Upper cover for the body of an outdoor spray drone, 40 a year. Datum: body centre, heights above the ground.
- It meets a lower cover at about z = 378, where foam tape seals the joint.
- Eight arm roots, 36 mm wide, leave the body at 22.5° and every 45° from there. They start inside radius 231 and reach up to z = 398. A collar glued to each root lies 0.3 mm under the skin, reaches 2.5 mm past the notch's edges and walls the notch off from the body.
- It rests on four posts with M3 threads at (±48, ±104), tops at z = 436. Rubber washers, 9 mm across, seal the holes under the screws' heads.
- Two 7 mm posts at (±109, 0) pass through it to hold a dome.
- The dome's foam gasket needs a flat deck between a 242 mm circle with flats at y = ±81 and a line 6 mm inside that. The space within must be open for masts and wires.
- Folded arms pass with their near side 266 mm from the centre, square to each arm's heading. Their knuckles, up to 27 mm to the side of that heading, come in to 261 mm.
- Sun, rain and spray; the body is to reach IP44. It comes off for service.

A cover half a metre wide, 40 times a year, suits sheet formed over a single raised tool. ASA stands sunlight, and a 1.5 mm skin needs only light support from the four posts.

The plan has four lobes, 520 mm across, which stay inside the folded arms. Beside four of the notches the rim clears the folded knuckles by only about 1 mm, so each cover is tried with the arms folded, and its edge is dressed back where it touches. The flank starts leaning at the rim and curves in to a flat deck at z = 437.5, so the sheet comes off the tool. The deck's underside meets the posts at 436, and its top carries the gasket. A raised band 90 mm wide runs along each side lobe.

The router then cuts everything that must fit:
- the rim at z = 377;
- eight notches 38 mm wide, 1 mm clear of each side of the arm roots;
- an opening of 194 x 144 mm inside the gasket's line;
- 4.5 mm holes for the M3 screws and 9 mm holes round the dome's posts, as formed sheet varies.

CAD program (CadQuery, mm):

```python
"""Shell."""

import math
import cadquery as cq

CLEAR_M4 = 4.5


def polar(r, degrees):
    return r * math.cos(math.radians(degrees)), r * math.sin(math.radians(degrees))


def corners(x, y):
    return [(x, y), (-x, y), (-x, -y), (x, -y)]


def turned(point, degrees):
    c, s = polar(1, degrees)
    return point[0] * c - point[1] * s, point[0] * s + point[1] * c


ARM_Z = 380
ARM_ANGLES = [22.5 + 45 * k for k in range(8)]
ROOT_SIDE = 36
PLATE = 2
POST_D = 7
UPPER_UNDER = ARM_Z + ROOT_SIDE / 2
UPPER_TOP = UPPER_UNDER + PLATE
SHELL_POSTS = corners(48, 104)
DOME_POSTS = [(109, 0), (-109, 0)]
RIM = [(260, 0), (257, 45), (248, 84), (233, 109), (205, 124), (172, 135), (150, 150)]
DECK = [(140, 0), (138, 22), (132, 42), (124, 58), (114, 72), (104, 84), (94, 94)]
SKIN = 1.5
SHELL_RIM = 377
SHELL_TOP = UPPER_TOP + ROOT_SIDE + SKIN
NOTCH_R, NOTCH_W, NOTCH_CORNER = 231, 38, 4.2
SWAGE_W, SWAGE_FROM, SWAGE_H, SWAGE_FALL = 90, 116, 3, 14
GASKET_SEAT = 2.7
DOME_R = 100
DOME_H = 98.5
DOME_FLAT = 80
DOME_Z = SHELL_TOP + GASKET_SEAT
DOME_TOP = DOME_Z + DOME_H


def holes(d, points, z0, z1):
    return cq.Workplane(origin=(0, 0, z0)).pushPoints(points).circle(d / 2).extrude(z1 - z0)


def all_round(eighth):
    quarter = eighth + [(y, x) for x, y in eighth[-2:0:-1]]
    return [cq.Vector(*turned(p, 90 * k)) for k in range(4) for p in quarter]


def lobed(z_rim, z_deck, inset, lean):
    """The four-lobed body between its rim and its flat deck. Its flank is part of an ellipse, which starts lean degrees from its widest."""
    rim, deck = all_round(RIM), all_round(DECK)
    rim = [
        p - (rim[(k + 1) % len(rim)] - rim[k - 1]).normalized().cross(cq.Vector(0, 0, 1)) * inset
        for k, p in enumerate(rim)
    ]
    arc = [polar(1, lean + (86 - lean) * k / 7) for k in range(8)]
    wires = []
    for c, s in arc:
        inward = (arc[0][0] - c) / (arc[0][0] - arc[-1][0])
        rise = (s - arc[0][1]) / (arc[-1][1] - arc[0][1])
        lift = cq.Vector(0, 0, z_rim + (z_deck - z_rim) * rise)
        points = [a + (b - a) * inward + lift for a, b in zip(rim, deck)]
        edge = cq.Edge.makeSpline(
            points[3:] + points[:3], periodic=True, parameters=list(range(len(points) + 1))
        )
        wires.append(cq.Wire.assembleEdges([edge]))
    return cq.Workplane(obj=cq.Solid.makeLoft(wires))


def shell_body(wall=0):
    return lobed(SHELL_RIM - 4, SHELL_TOP - wall, wall, 6)


def swaged_body(wall=0):
    """The shell with a raised band along each side lobe, which fades out above the rim."""
    half, top = SWAGE_W / 2 - 1.5 * wall, SHELL_TOP + 2 * SWAGE_H
    side = [(SWAGE_FROM + 2.2 * wall - 2 * (SHELL_TOP - z), z) for z in (top, SHELL_RIM)]
    side += [(300, SHELL_RIM), (300, top)]
    band = (
        cq.Workplane(origin=(0, SWAGE_FROM, SHELL_TOP))
        .transformed(rotate=(90 - SWAGE_FALL, 0, 0))
        .polyline([(-half - 32, -40), (half + 32, -40), (half - 16, 20), (16 - half, 20)])
        .close()
        .extrude(200, both=True)
        .intersect(cq.Workplane("YZ").polyline(side).close().extrude(150, both=True))
        .intersect(lobed(SHELL_RIM - 4, SHELL_TOP + SWAGE_H - wall, wall + 0.6, 6))
    )
    return shell_body(wall).union(band).union(band.rotate((0, 0, 0), (0, 0, 1), 180))


def arm_notches():
    return (
        cq.Workplane()
        .polarArray(NOTCH_R + 30, ARM_ANGLES[0], 360, len(ARM_ANGLES))
        .rect(60, NOTCH_W)
        .extrude(DOME_TOP)
        .edges("|Z")
        .fillet(NOTCH_CORNER)
    )


def shell_opening():
    return (
        cq.Workplane()
        .rect(2 * DOME_R - 6, 2 * DOME_FLAT - 16)
        .extrude(DOME_TOP)
        .edges("|Z")
        .fillet(45)
    )


below_rim = cq.Workplane(origin=(0, 0, SHELL_RIM)).rect(600, 600).extrude(-20)

result = (
    swaged_body()
    .cut(below_rim)
    .cut(swaged_body(SKIN))
    .cut(arm_notches())
    .cut(shell_opening())
    .cut(holes(CLEAR_M4, SHELL_POSTS, UPPER_TOP, DOME_TOP))
    .cut(holes(POST_D + 2, DOME_POSTS, UPPER_TOP, DOME_TOP))
)
```
